- Holds the pull handle that frees the parking brake of a rail cart by hand.
- The handle's barrel has an M12 thread and is clamped by a hexagon nut, 18 mm across flats, on each side.
- Its axis runs level along the cart, 72.7 mm below the underside of a flat steel deck. A beam welded under the deck, 9.5 mm thick and 50 mm deep, runs along the cart with its face 70.8 mm to one side of the axis. Nothing else is near enough to fix to.
- A normal pull is 30 N over 20 mm, then a quarter turn locks it. Allow for an impatient pull of 200 N.
- The handle is found by feel, so no sharp corners near it.
- Dusty and damp surroundings; 40 a year.

The beam's face is only 2 mm nearer than the deck and ends 22.7 mm above the axis, where a tab fixed to it would be twisted as well as bent, so the bracket is a tab that hangs from the deck, square to the pull. The load case is the impatient hand: 200 N at 72.7 mm is 14.5 N m at the weld. A tab 50 mm wide in 4.8 mm S235 has 189 mm³ there and sees 77 MPa. The normal 30 N gives 12 MPa.

A folded foot or a gusset isn't needed at that stress, so it stays one flat laser-cut piece welded along its top edge and painted with the frame.

The hole is 12.5 mm, a close clearance for the M12 barrel. The lower end is a half circle of 25 mm radius about that hole. It gives the nuts a full face to clamp on and leaves no corner where fingers reach for the handle.

CAD program (CadQuery, mm):

```python
"""Release bracket. Hangs from the deck; the origin is on the brake release's axis, Y points up to the deck and Z toward the handle."""

import cadquery as cq

PLATE = 4.76
FLAT_W = 50
DECK_Z = 380
UNDER = DECK_Z - PLATE
FLANGE_D = 275
AXLE_Z = FLANGE_D / 2
WORM_Z = 63
LEVER_R = 102
RELEASE_Z = AXLE_Z + WORM_Z + LEVER_R

result = (
    cq.Workplane("XY")
    .moveTo(-FLAT_W / 2, 0)
    .threePointArc((0, -FLAT_W / 2), (FLAT_W / 2, 0))
    .lineTo(FLAT_W / 2, UNDER - RELEASE_Z)
    .lineTo(-FLAT_W / 2, UNDER - RELEASE_Z)
    .close()
    .moveTo(0, 0)
    .circle(6.25)
    .extrude(PLATE)
)
```
